Water for the brush of a solar panel washer enters its 20 mm spray pipe through a 5 mm hole on top, and this part brings it there from a push-in hose fitting with a male G1/4 thread 8 mm long. A rubber ring, 10.6 mm across with a 5.6 mm hole, seals on the pipe; its upper face lies 12 mm from the pipe's axis. From below, a nozzle holder 30 mm long is drawn up by two M3 screws, 19 mm either side of the axis. Pressure is 3 bar, with surges to 6 bar, and the hose gets tugged. The robot works in full sun; 80 parts are needed a year.

The part is a clamp and a water passage in one. The clamp is a half shell with 4 mm of wall over the pipe and an ear on each side with a brass M3 insert. A boss of 22 mm rises from it to 26 mm above the axis.

A pipe thread cut in a print would leak along the layers and wear when the fitting is changed. The boss therefore has a seat 16.2 mm wide and 9 mm deep for a bonded brass bush with the G1/4 thread, which leaves 2.9 mm of wall. Below it, 5 mm of solid floor with a 5 mm passage separates the bush from an 11 mm pocket that keeps the rubber ring in place. A 2 mm blend at the boss's foot spreads the hose's tug.

It is printed solid in ASA, with the pipe's seat upright so that the layers ring the pipe. The epoxy of the bush also seals the passage.

The part in build123d (millimetres):

```python
"""Inlet cap."""

import math
from build123d import *

CLEAR = {3: 3.4, 4: 4.5, 5: 5.5, 6: 6.6, 8: 9}  # clearance holes, ISO 273
G18, G14, G12 = (9.73, 0.907), (13.16, 1.337), (20.96, 1.814)  # ISO 228 pipe threads: diameter, pitch
GLUE_PLAY = 0.2
BUSHES = {  # brass bushes that are bonded into the prints: thread, outside diameter, length
    "nozzle": (G18, 12.5, 9), "fitting": (G14, 16, 9), "valve": (G12, 25, 13), "socket": ((16, 1.5), 19, 13), "connector": ((12, 1.5), 14.5, 8),
}
BAR_D = 20
JET_HOLE = 5
SADDLE_L = 30
SADDLE_R = 14
SADDLE_EAR = 19
SADDLE_EAR_R = 6
SADDLE_FLANGE = 6.5
SADDLE_GAP = 0.8
SADDLE_BLEND = 2
INLET_D = 22
INLET_L = 26
SEAL_D, SEAL_FLOOR = 11, 12
UP = (Align.CENTER, Align.CENTER, Align.MIN)


def polar(r, angle, centre=(0, 0)):
    return centre[0] + r * math.cos(math.radians(angle)), centre[1] + r * math.sin(math.radians(angle))


def at(x, y, z, way=(0, 0, 1), x_dir=None):
    """A place whose z axis points along way."""
    return Plane((x, y, z), x_dir=x_dir, z_dir=way).location


def outline(*points):
    """A flat face through corner points, whichever way round they run."""
    area = sum(a[0] * b[1] - b[0] * a[1] for a, b in zip(points, points[1:] + points[:1]))
    return Face(Wire.make_polygon(points if area > 0 else points[::-1]))


def bore(places, d, depth):
    """Cuts round holes into the piece that is being built, from each place down its z axis."""
    add([p * Solid.make_cylinder(d / 2, depth, Plane.XY.offset(-depth)) for p in places], mode=Mode.SUBTRACT)


def bush_seat(place, name):
    bore([place], BUSHES[name][1] + GLUE_PLAY, BUSHES[name][2])


def saddle_half(boss_d=0, boss_l=0, bush=None):
    """The half of a saddle that lies above the bar, with or without a port."""
    with BuildPart() as p:
        with BuildSketch(Plane.XZ) as section:
            Circle(SADDLE_R)
            Rectangle(2 * (SADDLE_EAR + SADDLE_EAR_R + 1), 2 * SADDLE_FLANGE)
            fillet([v for v in section.vertices() if abs(v.X) < SADDLE_R], SADDLE_BLEND)
        extrude(amount=SADDLE_L / 2, both=True)
        with BuildSketch():
            flank = polar(SADDLE_EAR_R, 41, (SADDLE_EAR, 0))
            add(outline(*[(sx * x, sy * y) for sx, sy, flip in ((1, 1, 1), (-1, 1, -1), (-1, -1, 1), (1, -1, -1)) for x, y in [flank, (SADDLE_R, SADDLE_L / 2)][::flip]]))
            with GridLocations(2 * SADDLE_EAR, 0, 2, 1):
                Circle(SADDLE_EAR_R)
        extrude(amount=2 * SADDLE_R, mode=Mode.INTERSECT)
        split(bisect_by=Plane.XY.offset(SADDLE_GAP / 2))
        if bush:
            with Locations((0, 0, SADDLE_FLANGE)):
                Cylinder(boss_d / 2, boss_l - SADDLE_FLANGE, align=UP)
            fillet([e for e in p.edges(Select.LAST) if e.geom_type == GeomType.BSPLINE], SADDLE_BLEND)
            bush_seat(Pos(0, 0, boss_l), bush)
            bore([Pos(0, 0, boss_l)], JET_HOLE, boss_l)
            bore([Pos(0, 0, SEAL_FLOOR)], SEAL_D, SEAL_FLOOR)
        Cylinder(BAR_D / 2, SADDLE_L, rotation=(90, 0, 0), mode=Mode.SUBTRACT)
        bore(SADDLE_SCREWS, CLEAR[3], SADDLE_FLANGE)
    return p.part


SADDLE_SCREWS = [Pos(s * SADDLE_EAR, 0, SADDLE_FLANGE) for s in (-1, 1)]
SADDLE_INSERTS = [at(s * SADDLE_EAR, 0, SADDLE_GAP / 2, (0, 0, -1)) for s in (-1, 1)]

with BuildPart() as p:
    add(saddle_half(INLET_D, INLET_L, "fitting"))
    bore(SADDLE_INSERTS, 4, 4)

result = p.part
```
